Upper body and lid of a pool cleaner. It carries the pump and takes the lift. Origin: on the pool floor under the centre; x to the rear, z up, mm.

- Chassis: rim at z 78, ends at x ±205.6, sides at y ±124.7 rising in an arch to z 161. A flat cuts its nose back to x -203.7; just behind it a lip, 90 wide and 1.3 thick, rises 3 above the rim. At the rear the rim is cut to an arc about the hinge, and lies about 5 lower over the middle 100.
- Wheels start at y ±134.
- Pump: axis at z 191, 64 across and 82 over its end lugs; hangs on screws at x ±30 from seats at z 233. A 17 mm cord nut rises between them.
- Outlet funnels enter from outside; their flanges cover x ±83 to ±188 and y ±47.
- Hinge brackets: screws at x 146 and 158, y ±80, seat z 146. Hinge axis x 178, z 108; opens 90°.
- Latch: screws at x -177, y ±44, seat z 128. Its 40 × 42 button is centred at z 116.
- Two handles: M4 screws at x ±68, y ±45, z about 215, leaning out 43°.
- Name plate: glued to the nose, with two 3 mm pegs at y -97 and -67, z 93.
- Load: 100 N on one handle. Pool water, sun.
- 20,000 a year.

One ABS moulding can be cover, pump hanger and lifting frame, so the load needs no separate frame. The skin is 3.5 mm thick. Plain ABS turns brittle in the sun, so the grade must be black and UV-stabilised.

It domes up over the pump. Two raised ribs at y ±75, up to 11 mm high, stiffen it fore and aft, and two 6 mm ribs inside, one on each side, stiffen it across. Flat seats under the handles let each M4 screw pull square.

The skirts stand 0.45 to 0.7 mm outside the chassis and about 5 mm inside the wheels. Two bevelled tongues lead the front rim into place. The rear rim follows an arc about the hinge, because a plain overlap there would jam as the shell swings.

Bosses for hinges and latch point down, along the mould's pull. A slide forms the nose and button hole. The handles' holes slant, so they are drilled in a jig. The sprue enters on the crown, between the pump's screws.

CAD program (build123d, mm):

```python
"""Shell."""

import math
from functools import cache
from build123d import *

DRAFT = 0.7
LEAN = math.tan(math.radians(DRAFT))
SHUT_OFF = 4  # draft of an edge along which the mould's halves shut on each other
RIB_FILLET = 0.7
PLAY = 0.3  # running fit between mouldings
SMALL, MEDIUM, LARGE = 2.9, 3.5, 4.2  # thread-forming screws
PILOT = {SMALL: 2.3, MEDIUM: 2.8, LARGE: 3.3}
CLEAR = {SMALL: 3.2, MEDIUM: 3.9, LARGE: 4.6}
WHEEL_Y = 134
TUB_WALL = 3.5
TUB_Y = 124.7
RIM_Z = 78
TUB_CORNER = 12
TUB_ROWS = [(27, 162, 167), (29, 170, 177), (34, 179, 187), (42, 186, 195), (53, 191, 201), (65, 194, 204), (78, 196, 205.6)]  # z, x at the corner, x in the middle
SCARF_GAP, REAR_STEP_Y, REAR_STEP = 0.4, 50, 3.5  # the gap between chin and chassis; the step in the rear seam
NOSE_FLAT, CHIN_Y, CHIN_DROP = 203.7, 47, 7.5  # the shell's chin lies over a flat on the chassis' nose
LIP_H, LIP_T, LIP_W = 3, 1.3, 90
TONGUE_YS, TONGUE_H, TONGUE_T, TONGUE_PLAY = (60, 106), 5, 1.8, 0.5  # on the shell's front rim
SHELL_WALL, SHELL_Y, SHOULDER_R, CROWN_Y = 3.5, 128.9, 14, 72
SHOULDER = [(196, 70), (195, 146), (180, 170), (95, 182), (0, 182)]
DOME = [(206, 70), (202, 142), (178, 182), (95, 201), (0, 201)]
CREST = [(206, 70), (205, 134), (160, 208), (122, 238), (0, 238)]
SKIRT_ARCH = [(166, 78), (156, 101), (135, 123), (101, 142), (60, 152), (0, 156)]
RIB_Y, RIB_W, RIB_DEPTH, RIB_H, RIB_END = 75, 40, 22, 11, 0.74  # RIB_END: share of the arch
OPENING = [(90, 0), (90.5, 19), (94.5, 36), (108, 42.3), (132, 45), (156, 43.8), (173, 37), (184.3, 21.7), (187, 0)]
NAME_PLATE = dict(y=-82, z=93, l=52, w=16, t=1.5, pegs=30, peg_d=3)
CENTRE_PANEL, PANEL_RISE = [(52.5, 69), (45, 166)], 1.2  # half width and height of the raised panel on nose and tail
PANEL_NOTCH = [(0, 140), (15.5, 141.5), (24, 145.2), (33.7, 153.6), (41.4, 163.6), (46.2, 173.6)]  # round the outlet funnel's flange
SHIELD_Y, SHIELD_ZS, SHIELD_RISE = 45.5, (84, 135), 2  # round the button: its foot and its widest place
CROSS_RIB_YS, CROSS_RIB_H = (36, 118), 6
SKIRT_CHEEK_R = 38.5  # behind the rear wheels
HANDLE_LEAN = 43
FOOT_X, FOOT_Y, FOOT_Z = 68, 52, 222.5
FOOT_L = 52
FOOT_D = 34
FOOT_SEAT = 10
HANDLE_HOLE = 4.5
PLATE_BOSS_D = 17
HANGER_X = 30
HANGER_Z = 233
HINGE_X = 178
HINGE_Y = 80
HINGE_Z = 108
BRACKET_Z = 146
BRACKET_SCREWS = (146, 158)
BUTTON_Z = 116
BUTTON_W = 40
BUTTON_H = 42
SILL_X, SILL_W, SILL_T = -194.5, 34, 2  # the pressed button still rides on it
LATCH_SCREW = (-177, 44)
LATCH_Z = 128
SIDES = (-1, 1)


def outline(points, plane=Plane.XY, corner=0):
    """A polygon on a plane, with rounded corners if asked."""
    if sum(a[0] * b[1] - a[1] * b[0] for a, b in zip(points, points[1:] + points[:1])) < 0:
        points = points[::-1]
    face = Face(Wire.make_polygon([(u, v, 0) for u, v in points]))
    return plane * (face.fillet_2d(corner, face.vertices()) if corner else face)


def across(y):
    """The plane of (x, z) sketches at y; it looks toward -y."""
    return Plane.XZ.offset(-y)


def block(x0, x1, y0, y1, z0, z1):
    return Solid.make_box(abs(x1 - x0), abs(y1 - y0), abs(z1 - z0), Plane((min(x0, x1), min(y0, y1), min(z0, z1))))


def pad(x0, x1, y0, y1, z0, z1, draft=DRAFT):
    """A drafted block: full size at z0, narrower at z1."""
    shrink = abs(z1 - z0) * math.tan(math.radians(draft))
    (x0, x1), (y0, y1) = sorted((x0, x1)), sorted((y0, y1))
    wedge = Solid.make_wedge(x1 - x0, abs(z1 - z0), y1 - y0, shrink, shrink, x1 - x0 - shrink, y1 - y0 - shrink)
    return wedge.moved(Plane((x0, y1, z0), (1, 0, 0), (0, -1, 0)).location if z1 > z0 else Plane((x0, y0, z0), (1, 0, 0), (0, 1, 0)).location)


def peg(d, start, way, length, draft=DRAFT):
    """A round boss or core pin: d across at its start, narrower at its end."""
    plane = Plane(start, z_dir=way)
    if not draft:
        return Solid.make_cylinder(d / 2, length, plane)
    return Solid.make_cone(d / 2, d / 2 - length * math.tan(math.radians(draft)), length, plane)


UP = (0, 0, 1)


def polar(r, angle, z=0):
    return (r * math.cos(math.radians(angle)), r * math.sin(math.radians(angle)), z)


def under_arch(points, depth=200):
    """All that lies under a side arch, right across the robot."""
    full = [(x, 0, z) for x, z in points] + [(-x, 0, z) for x, z in points[-2::-1]]
    low = [full[-1], (full[-1][0], 0, -depth), (full[0][0], 0, -depth), full[0]]
    face = Face(Wire([Edge.make_spline([Vector(p) for p in full]), *Wire.make_polygon(low, close=False).edges()]))
    return Solid.extrude(Pos(0, -300, 0) * face, (0, 600, 0))


def upright(points):
    """A tall prism on a smooth plan that is symmetric about y = 0."""
    ring = [Vector(x, y, 100) for x, y in points] + [Vector(x, -y, 100) for x, y in points[-2:0:-1]]
    return Solid.extrude(Face(Wire([Edge.make_spline(ring, periodic=True)])), (0, 0, 160))


def oval(width, height, x, y, z):
    """An ellipse that faces along x."""
    return Wire.make_ellipse(width / 2, height / 2, Plane.YZ.shift_origin((0, y, z)).offset(x))


def endways(face):
    """A prism into the nose, on a sketch (y, z) less the notch for the outlet funnel."""
    edge = Edge.make_spline([Vector(-y, z) for y, z in PANEL_NOTCH[:0:-1]] + [Vector(y, z) for y, z in PANEL_NOTCH])
    notch = Face(Wire([edge, Edge.make_line(edge @ 1, edge @ 0)]))
    return Solid.extrude(Plane.YZ.offset(-215) * face.cut(notch).face(), (65, 0, 0))


def corners(part, inside=True):
    """The edges at which two faces meet in a sharp inside corner, or in an outside one."""
    beside = {}
    for face in part.faces():
        for edge in face.edges():
            beside.setdefault(edge, []).append(face)
    normals = {edge: [faces[k].normal_at(edge @ 0.5) for k in (0, -1)] for edge, faces in beside.items()}
    return ShapeList(edge for edge, (a, b) in normals.items() if a.get_angle(b) > 50 and part.is_inside(edge @ 0.5 + (a - b) * 0.1) == inside)


def rounded(body, radius, low=-math.inf, high=math.inf):
    """A body with its outside corners rounded between two heights. Taken from a moulding, it leaves fillets."""
    return body.solid().fillet(radius, corners(body, inside=False).filter_by(lambda edge: low < edge.center().Z < high))


def both_ends(shape):
    return [shape, shape.rotate(Axis.Z, 180)]


def arch(points, t):
    """A point of an arch: t is -1 at the front rim, 0 on top and 1 at the rear rim."""
    n, s = len(points) - 1, 1 - abs(t)
    x, z = (sum(math.comb(n, k) * s**k * (1 - s) ** (n - k) * p[i] for k, p in enumerate(points)) for i in (0, 1))
    return Vector(math.copysign(x, t), 0, z)


def skin(t, y):
    shoulder, dome, crest = (arch(a, t) for a in (SHOULDER, DOME, CREST))
    bow = 1 - (y / (SHELL_Y - SHOULDER_R)) ** 2
    bell = math.cos(math.pi / 2 * min(abs(y) / CROWN_Y, 1) ** 1.25) ** 2
    return shoulder + (dome - shoulder) * bow + (crest - dome) * bell + Vector(0, y, 0)


def skin_frame(t, y):
    """The skin's directions along, across and outward."""
    along = (skin(t + 1e-3, y) - skin(t - 1e-3, y)).normalized()
    sideways = (skin(t, y + 0.1) - skin(t, y - 0.1)).normalized()
    return along, sideways, along.cross(sideways).normalized()


def hull_section(t, inset):
    edge, steps = SHELL_Y - SHOULDER_R, 10
    flat = lambda p: Vector(p.X, p.Y, SHOULDER[0][1]) if abs(t) == 1 else p
    other = lambda p: Vector(p.X, -p.Y, p.Z)
    top = [flat(skin(t, y) - skin_frame(t, y)[2] * inset) for y in (edge * k / steps for k in range(-steps, steps + 1))]
    along, sideways, _ = skin_frame(t, edge)
    inward = Vector(-math.copysign(1, t), 0, 0) if abs(t) == 1 else Vector(along.Z, 0, -along.X)
    on_skirt = lambda p: Vector(p.X, SHELL_Y - inset - (p.Z - RIM_Z) * LEAN, p.Z)
    turn, hem = (on_skirt(skin(t, edge) + inward * depth) for depth in (SHOULDER_R + 2, 50))
    ways = [sideways, (hem - turn).normalized()]
    return Wire([
        Edge.make_spline(top, [way * (edge / steps) for way in (-other(sideways), sideways)], parameters=list(range(len(top))), scale=False),
        Edge.make_spline([top[-1], turn], ways),
        *Wire.make_polygon([turn, hem, other(hem), other(turn)], close=False).edges(),
        Edge.make_spline([other(turn), top[0]], [-other(w) for w in ways[::-1]]),
    ])


@cache
def hull(inset):
    """The dome with its crown and skirts, so far inside the outer skin."""
    return Solid.make_loft([hull_section(k / 10, inset) for k in range(-10, 11)])


@cache
def shell_ribs(inset):
    """The two raised ribs, which sink into the dome at both ends."""
    rings = []
    for k in range(-7, 8):
        t = RIB_END * k / 6.5
        along = skin_frame(t, RIB_Y)[0]
        out = Vector(-along.Z, 0, along.X)
        centre = skin(t, RIB_Y) + out * (RIB_H * (1 - (abs(t) / RIB_END) ** 4) - RIB_DEPTH)
        arc = [centre + out * (RIB_DEPTH - inset) * v + Vector(0, RIB_W / 2 - inset, 0) * u for u, v, _ in (polar(1, a) for a in range(0, 181, 15))]
        rings.append(Wire([Edge.make_spline(arc, parameters=list(range(len(arc)))), Edge.make_line(arc[-1], arc[0])]))
    return both_ends(Solid.make_loft(rings))


def handle_place(side):
    """The plane of a handle's arch: x along the robot, y up and outward."""
    return Rot(0, 0, 90 + 90 * side) * Pos(0, -FOOT_Y, FOOT_Z) * Rot(90 + HANDLE_LEAN, 0, 0)


def handle_plinths(inset):
    """The four flat seats of the handles."""
    seat = handle_place(-1) * Pos(0, -FOOT_SEAT - inset, 0)
    y = (handle_place(-1) * Pos(0, -FOOT_SEAT, 0)).position.Y
    above = block(-150, 150, 0, 90, -90, 90).moved(seat)
    rings = lambda x: [Wire.make_ellipse(l / 2 - inset, w / 2 - inset, Plane((x, y, z))) for z, l, w in ((185, FOOT_L - 5, 27), (240, FOOT_L - 10, 22))]
    plinths = [Solid.make_loft(rings(s * FOOT_X), True).cut(above) for s in SIDES]
    return [p for plinth in plinths for p in both_ends(rounded(plinth, RIB_FILLET, FOOT_Z - FOOT_D) if inset else plinth)]


def tub_plan(z, corner_x, middle_x, inset=0):
    """The chassis' outline at one height: straight sides, bowed ends."""
    y, x, r = TUB_Y - inset - (RIM_Z - z) * LEAN, corner_x - inset, TUB_CORNER - inset
    edges = []
    for s in SIDES:
        at = lambda u, v: Vector(s * u, s * v, z)
        bow = Edge.make_three_point_arc(at(x, r - y), at(middle_x - inset, 0), at(x, y - r))
        edges += [
            Edge.make_spline([at(x - r, -y), bow @ 0], [Vector(s, 0, 0), bow % 0]),
            bow,
            Edge.make_spline([bow @ 1, at(x - r, y)], [bow % 1, Vector(-s, 0, 0)]),
            Edge.make_line(at(x - r, y), at(r - x, y)),
        ]
    return Wire(edges)


def rim_band(inset, gap):
    """The inner half of the front rim, on which shell and chassis overlap."""
    plan = Face(tub_plan(*TUB_ROWS[-1], inset))
    return Solid.extrude(plan, (0, 0, LIP_H + gap)) & block(-250, -150, -LIP_W / 2 - gap, LIP_W / 2 + gap, 0, 200)


def rim_sweep(gap):
    """What the shell's rear rim sweeps about the hinge. Shell and chassis meet on this face in a scarf, so the seam is narrow and still opens."""
    (_, corner, middle), edge = TUB_ROWS[-1], SHELL_Y - SHOULDER_R
    reach = lambda y, out=0, drop=0: (math.hypot(middle - (middle - corner) * (y / edge) ** 2 + out - HINGE_X, HINGE_Z - RIM_Z + drop) + gap, 0, y)
    step = [reach(y, PANEL_RISE, REAR_STEP) for y in (-REAR_STEP_Y - gap, 0, REAR_STEP_Y + gap)]
    with BuildLine(mode=Mode.PRIVATE) as profile:
        ThreePointArc(*step)
        for s, inner in zip(SIDES, step[::2]):
            side = [reach(s * y) for y in (REAR_STEP_Y + 1 + gap, HINGE_Y, edge)]
            add([Edge.make_line(inner, side[0]), Edge.make_three_point_arc(*side)])
            add(Wire.make_polygon([side[-1], (side[-1][0], 0, s * WHEEL_Y), (0, 0, s * WHEEL_Y), (0, 0, 0)], close=False))
    return Solid.revolve(Face(Wire(profile.edges())), 360, Axis.Z).moved(Plane((HINGE_X, 0, HINGE_Z), UP, (0, 1, 0)).location)


def nose_flat(inset):
    """What lies ahead of the flat on the chassis' nose."""
    return Solid.extrude(outline([(inset - NOSE_FLAT + (RIM_Z - z) * LEAN, z) for z in (50, RIM_Z)] + [(-220, RIM_Z), (-220, 50)], across(-80)), (0, 160, 0))


def panel_stamp(inset, top=CENTRE_PANEL[1][1]):
    (low_y, low), (high_y, high) = CENTRE_PANEL
    top_y = low_y + (high_y - low_y) * (top - low) / (high - low)
    return endways(outline([(s * (y - inset), z) for s, y, z in ((-1, low_y, low), (1, low_y, low), (1, top_y, top), (-1, top_y, top))]))


def shield_stamp():
    (foot, widest), top = SHIELD_ZS, CENTRE_PANEL[1][1] - 2
    bowl = Edge.make_ellipse(SHIELD_Y, widest - foot, Plane((0, widest, 0)), 180, 360)
    sides = Wire.make_polygon([bowl @ 1, (SHIELD_Y - 2, top, 0), (2 - SHIELD_Y, top, 0), bowl @ 0], close=False)
    return endways(Face(Wire([bowl, *sides.edges()])))


def chin_stamp():
    ends = [(-CHIN_Y, RIM_Z, 0), (CHIN_Y, RIM_Z, 0)]
    return endways(Face(Wire([Edge.make_three_point_arc(ends[0], (0, RIM_Z - CHIN_DROP, 0), ends[1]), Edge.make_line(*ends[::-1])])))


def rim_tongues():
    """They enter the chassis behind its front rim, bevel first."""
    rim, face = TUB_ROWS[-1][1:], TUB_WALL + TONGUE_PLAY
    sheet = lambda *rows: Solid.make_loft([tub_plan(z, *rim, inset) for z, inset in rows], True)
    low, high = RIM_Z - TONGUE_H, RIM_Z + 26
    wall = sheet((low, face + 1), (RIM_Z, face), (RIM_Z + 0.5, face - 1.5), (high, face + TONGUE_T + 0.1)).cut(sheet((low, face + TONGUE_T), (high, face + TONGUE_T + 0.4)))
    return [wall & pad(-215, -150, s * TONGUE_YS[0], s * TONGUE_YS[1], high, low) for s in SIDES]


def skirt_cheek(side):
    """It covers the opening that the swinging rim needs in the chassis' side."""
    r, top, back = SKIRT_CHEEK_R, HINGE_Z + 22, HINGE_X + 1
    at = lambda x, z: (x, 0, z)
    arc = Edge.make_three_point_arc(at(HINGE_X - r, HINGE_Z - 1), at(HINGE_X - r * math.sqrt(0.5), HINGE_Z - 1 - r * math.sqrt(0.5)), at(HINGE_X, HINGE_Z - 1 - r))
    rest = Wire.make_polygon([arc @ 1, at(back, RIM_Z + 1), at(back - 12, HINGE_Z), at(HINGE_X - r - 0.3, top), arc @ 0], close=False)
    skirt = lambda z: SHELL_Y - (z - RIM_Z) * LEAN
    low = HINGE_Z - r - 2
    blade = [(skirt(top) - SHELL_WALL + 0.1, top), (skirt(top) - 0.15, top), (skirt(top) - 0.75, low), (skirt(low) - SHELL_WALL + 0.1, low)]
    return Solid.extrude(Face(Wire([arc, *rest.edges()])), (0, side * WHEEL_Y, 0)) & Solid.extrude(outline([(side * y, z) for y, z in blade], Plane.YZ), (back + 1, 0, 0))


def button_hole(grow=0, back=-183):
    """The hole for the latch button, wider toward the front."""
    return Solid.make_loft([oval(*(v + 2 * (grow + PLAY + (-175 - x) * LEAN * 0.75) for v in (BUTTON_W, BUTTON_H)), x, 0, BUTTON_Z) for x in (-240, back)], True)


NAME_PEGS = [(-205, NAME_PLATE["y"] + s * NAME_PLATE["pegs"] / 2, NAME_PLATE["z"]) for s in SIDES]
HANDLE_SCREWS = [handle_place(s) * Pos(e * FOOT_X, -FOOT_SEAT, 0) * Rot(90, 0, 0) for s in SIDES for e in SIDES]  # z points into the shell
BRACKET_BOSSES = [(x, s * HINGE_Y, BRACKET_Z) for s in SIDES for x in BRACKET_SCREWS]
LATCH_BOSSES = [(LATCH_SCREW[0], s * LATCH_SCREW[1], LATCH_Z) for s in SIDES]


def shell_body(inset):
    """Dome, ribs and plinths as one solid. The ribs blend into the dome, with an even wall."""
    dome = hull(inset).fuse(*shell_ribs(inset))
    roots = dome.edges().filter_by(lambda edge: abs(abs(edge.center().Y) - RIB_Y) < RIB_W / 2)
    return dome.fillet(SHELL_WALL / 2 + inset, roots).fuse(*handle_plinths(inset))


with BuildPart() as shell:
    add(shell_body(0))
    add(both_ends(panel_stamp(0) & hull(-PANEL_RISE)))
    add(shield_stamp() & hull(-SHIELD_RISE))
    with BuildPart(mode=Mode.SUBTRACT):
        add(pad(-250, HINGE_X - 2, -200, 200, RIM_Z, 0, -SHUT_OFF).cut(chin_stamp() & nose_flat(-SCARF_GAP)))
        add([under_arch(SKIRT_ARCH), block(HINGE_X - 2, 250, -WHEEL_Y + 1, WHEEL_Y - 1, 0, RIM_Z + 6).cut(rim_sweep(0))])
    with BuildPart(mode=Mode.SUBTRACT):
        add(shell_body(SHELL_WALL))
        add(both_ends(panel_stamp(SHELL_WALL, SHIELD_ZS[1] - 2) & hull(SHELL_WALL - PANEL_RISE)))
        for at in BRACKET_BOSSES + LATCH_BOSSES:
            add(peg(7.2, at, UP, 45, -DRAFT).cut(peg(PILOT[MEDIUM], at, UP, 45, 0.52)), mode=Mode.SUBTRACT)
        for s in SIDES:
            add(peg(12, (s * HANGER_X, 0, HANGER_Z), UP, 8, -DRAFT), mode=Mode.SUBTRACT)  # seats of the pump
            add(pad(-1.5, 1.5, s * CROSS_RIB_YS[0], s * CROSS_RIB_YS[1], 235, 165, 0.55).cut(hull(SHELL_WALL + CROSS_RIB_H)), mode=Mode.SUBTRACT)
        add(button_hole(SILL_T, SILL_X) & pad(-215, SILL_X, -SILL_W / 2, SILL_W / 2, BUTTON_Z - 11, RIM_Z), mode=Mode.SUBTRACT)
    add([*rim_tongues(), *(skirt_cheek(s) for s in SIDES)])
    add(rim_band(TUB_WALL - LIP_T - TONGUE_PLAY, TONGUE_PLAY).moved(Pos(0, 0, -0.01)), mode=Mode.SUBTRACT)
    add(both_ends(upright(OPENING)), mode=Mode.SUBTRACT)
    add(button_hole(), mode=Mode.SUBTRACT)
    holes = [peg(PLATE_BOSS_D + 1, (0, 0, 225), UP, 20, 0)]
    holes += [peg(CLEAR[MEDIUM], (s * HANGER_X, 0, 225), UP, 20, 0) for s in SIDES]
    holes += [peg(NAME_PLATE["peg_d"] + 0.2, at, (1, 0, 0), 20, 0) for at in NAME_PEGS]
    holes += [peg(HANDLE_HOLE, (0, 0, -1), UP, SHELL_WALL + 2, 0).moved(place) for place in HANDLE_SCREWS]
    add(holes, mode=Mode.SUBTRACT)

result = shell.part
```
